Design the strip that carries home and limit sensors along the side of a linear stage. The sensors are mounted on nut plates 6 mm wide, which must slide to any place along the travel and clamp there. The stage's steel side is 200 mm long, flat from 8 to 29.5 mm above its base, and has two M2 threads, 4 deep, 100 mm apart about its middle and 14 mm above the base. The strip may stand out up to 12 mm. Loads are only the sensors' weight and a pull on their cables; the air carries paper dust and some grease. 2,000 a year.

A nut plate that slides and clamps anywhere wants the same section all along, so this is an extruded channel in 6063-T6, sawn to 196 and anodised. That leaves 2 mm free at each end of the stage's side.

The section is 8.5 high and 5.5 deep. Inside it is 6.5 high, which guides the 6 mm plates, and two 1 mm lips hold them behind an opening of 4.7. Centred 14 above the base, it starts at 9.75 and lies wholly on the flat.

The fixing screws must go in through that same opening and then stay out of the plates' way. Countersunk M2 heads do both: the 4.5 countersink lies behind a 4.7 opening, and the 1.6 mm back is thick enough for its 1.15 of depth.

CAD program (FreeCAD, mm):

```python
"""Sensor rail. Origin: the middle of its back."""

import FreeCAD as App
import Part
from FreeCAD import Vector

CLEAR = {2: 2.2, 2.5: 2.7, 3: 3.4, 5: 5.5}  # clearance holes
SENSOR_L = 196
SENSOR_H = 8.5
SENSOR_D = 5.5
SENSOR_BACK, SENSOR_WALL, SENSOR_OPENING, SENSOR_R = 1.6, 1, 4.7, 0.4
SENSOR_SCREWS = (-50, 50)
SENSOR_SINK = 4.5


def sensor_section():
    """(y, z): the back lies on y = 0, and the channel opens toward -Y."""
    half, inside, lip = SENSOR_H / 2, SENSOR_H / 2 - SENSOR_WALL, SENSOR_OPENING / 2
    upper = [(0, half), (-SENSOR_D, half), (-SENSOR_D, lip), (SENSOR_WALL - SENSOR_D, lip), (SENSOR_WALL - SENSOR_D, inside), (-SENSOR_BACK, inside)]
    points = upper + [(y, -z) for y, z in reversed(upper)]
    return Part.Face(Part.makePolygon([Vector(0, y, z) for y, z in points + points[:1]]))


rail = sensor_section().translated(Vector(-SENSOR_L / 2, 0, 0)).extrude(Vector(SENSOR_L, 0, 0))
long_edges = [e for e in rail.Edges if e.BoundBox.XLength > SENSOR_L / 2]
rail = rail.makeFillet(SENSOR_R, long_edges)

for x in SENSOR_SCREWS:
    base = Vector(x, -SENSOR_BACK, 0)
    sink = Part.makeCone(SENSOR_SINK / 2, CLEAR[2] / 2, (SENSOR_SINK - CLEAR[2]) / 2, base, Vector(0, 1, 0))
    hole = Part.makeCylinder(CLEAR[2] / 2, SENSOR_BACK, base, Vector(0, 1, 0))
    rail = rail.cut(sink).cut(hole)

result = rail
Part.show(result)
```
